Design the top cover of an 80 cm flail mower. It also hangs the mower from its carrier: allow 3 kN, bouncing included.

Datum is the rotor's axis at mid-width, y rearward, z up. The flails sweep a radius of 137.5 mm. Side plates, 804 mm apart, close its ends. A chain curtain hangs from a rod at (y -278, z 117), which must be covered. The carrier's flat foot, 250 × 160 mm, sits on top at z 157, centred at x -58, y 82. Its M10 studs pass through at y 70 and 134, at x -162, -110, -6 and 46. Under your piece, each row is screwed into a loose tapped bar, 250 × 26 × 10 mm, which is slid in from the side. The mower should shift at least 35 mm sideways on them.

Behind, a sloping shell starts at (36, 153), falls at 30° for 115 mm and then at 45°. The side plates follow it down there, and leave the space above it open at both ends. Your piece should join it to make the rear stiff.

Wet grass, stones, 40 a year.

I fold it from one 4 mm S235 sheet, laser-cut, with only two bends. The deck is flat at z 157 from y 32 to 167, under most of the carrier's foot. In front of that it falls 22 mm to the front edge at y -295, just past the chain rod. Over the rotor the underside is still 13 mm clear of the flails.

At the rear the sheet turns down 90° into a lip that lands on the shell's 45° face, 89 mm below the deck. Deck, lip and shell then form a closed box right where the studs pull, which a flat 4 mm sheet alone could not resist without flexing. The tapped bars go in at the box's open ends, the front one first; it is then pushed forward to its row.

The studs pass through slots 112 × 11 mm at a 150 mm pitch. Each takes a pair of studs 52 mm apart, and together they allow about 43 mm of side shift. There are five slots in the front row and two in the rear. The rear corners are cut back by 45 mm. Cut edges are broken by 0.3 mm.

The part in build123d (millimetres):

```python
"""Hood. The rotor's axis, the brief's datum, lies here at y -602, z -607; x is 0 at mid-width, y points rearward and z up."""

import math
from build123d import *

SHEET = 4
BEND_R = 5
EDGE_BREAK = 0.3  # on all cut edges; the sheet is too long to tumble, and is brushed
CLEAR = {6: 6.6, 8: 9, 10: 11, 12: 13, 16: 17.5}
DECK_Z = -450
STUD_ROWS = (-532, -468)
HOOD_L = 804
HOOD_FRONT, HOOD_FALL, CREST_Y, DECK_REAR, DECK_CORNER = -897, 22, -570, -435, 45
SLOT_PITCH, SLOT_L = 150, 112
SHELL_START, SHELL_FACETS = (CREST_Y + SHEET, DECK_Z - SHEET), ((115, 30), (124, 45))  # length and fall of each facet


def polar(at, length, angle):
    return at[0] + length * math.cos(math.radians(angle)), at[1] + length * math.sin(math.radians(angle))


SHELL_KNEE = polar(SHELL_START, SHELL_FACETS[0][0], -SHELL_FACETS[0][1])


def outline(*nodes, plane=Plane.XY):
    """A face, anticlockwise through corners (x, y) and rounded corners (x, y, r); any fourth item would make a round end, and this piece has none."""
    runs = []
    for a, b in zip(nodes, nodes[1:] + nodes[:1]):
        ra, rb = (n[2] if len(n) == 4 else 0 for n in (a, b))
        heading = math.degrees(math.atan2(b[1] - a[1], b[0] - a[0]) + math.asin((ra - rb) / math.dist(a[:2], b[:2])))
        runs.append([polar(a, ra, heading - 90), polar(b, rb, heading - 90), heading])
    for k, node in enumerate(nodes):
        if len(node) == 3:
            back = node[2] * abs(math.tan(math.radians(runs[k][2] - runs[k - 1][2]) / 2))
            runs[k - 1][1], runs[k][0] = polar(node, -back, runs[k - 1][2]), polar(node, back, runs[k][2])
    with BuildSketch(plane) as face:
        with BuildLine():
            for k, node in enumerate(nodes):
                if len(node) > 2:
                    TangentArc(runs[k - 1][1], runs[k][0], tangent=polar((0, 0), 1, runs[k - 1][2]))
                Line(*runs[k][:2])
        make_face()
    return face.sketch


def folded(corners, plane):
    """The section of a bent sheet: one face runs through the corners, and the metal lies to the right of that way."""
    heads = [math.degrees(math.atan2(b[1] - a[1], b[0] - a[0])) for a, b in zip(corners, corners[1:])]
    face, back = [corners[0]], [polar(corners[0], SHEET, heads[0] - 90)]
    for corner, before, after in zip(corners[1:], heads, heads[1:]):
        turn = (after - before + 180) % 360 - 180
        face.append((*corner, BEND_R + SHEET * (turn < 0)))
        back.append((*polar(corner, SHEET / math.cos(math.radians(turn / 2)), before + turn / 2 - 90), BEND_R + SHEET * (turn > 0)))
    return outline(*back, polar(corners[-1], SHEET, heads[-1] - 90), corners[-1], *face[::-1], plane=plane)


def cut_edges(sheet):
    """The edges that the cut leaves on a folded sheet: all but those where a bend or a round runs out."""
    def sharp(edge):
        one_side, other = (face.normal_at(edge @ 0.5) for face in sheet.faces() if edge in face.edges())
        return one_side.get_angle(other) > 1
    return sheet.edges().filter_by(sharp)


DECK_FOOT = SHELL_KNEE[1] - (DECK_REAR - SHEET - SHELL_KNEE[0]) * math.tan(math.radians(SHELL_FACETS[1][1]))
HOOD_SECTION = [(HOOD_FRONT, DECK_Z - HOOD_FALL), (CREST_Y, DECK_Z), (DECK_REAR, DECK_Z), (DECK_REAR, DECK_FOOT)]
brushed = True

half, fold = HOOD_L / 2, DECK_REAR - BEND_R - SHEET - 3
with BuildPart() as hood:
    extrude(folded(HOOD_SECTION, Plane.YZ), half, both=True)
    deck = Plane.XY.offset(DECK_Z + 1)
    corner = extrude(outline((half + 1, CREST_Y + 12), (half + 1, DECK_REAR + 1), (half - DECK_CORNER, DECK_REAR + 1), (half - DECK_CORNER, fold), (half, CREST_Y + 12), plane=deck), -120, mode=Mode.SUBTRACT)
    mirror(corner, Plane.YZ, mode=Mode.SUBTRACT)
    with BuildSketch(deck):  # the studs of the carrier's foot pass through these
        with Locations(*[(k * SLOT_PITCH, STUD_ROWS[0]) for k in range(-2, 3)], *[(k * SLOT_PITCH, STUD_ROWS[1]) for k in (-1, 0)]):
            SlotOverall(SLOT_L, CLEAR[10])
    extrude(amount=-SHEET - 2, mode=Mode.SUBTRACT)
    if brushed:
        chamfer(cut_edges(hood.part), EDGE_BREAK)

result = hood.part
```
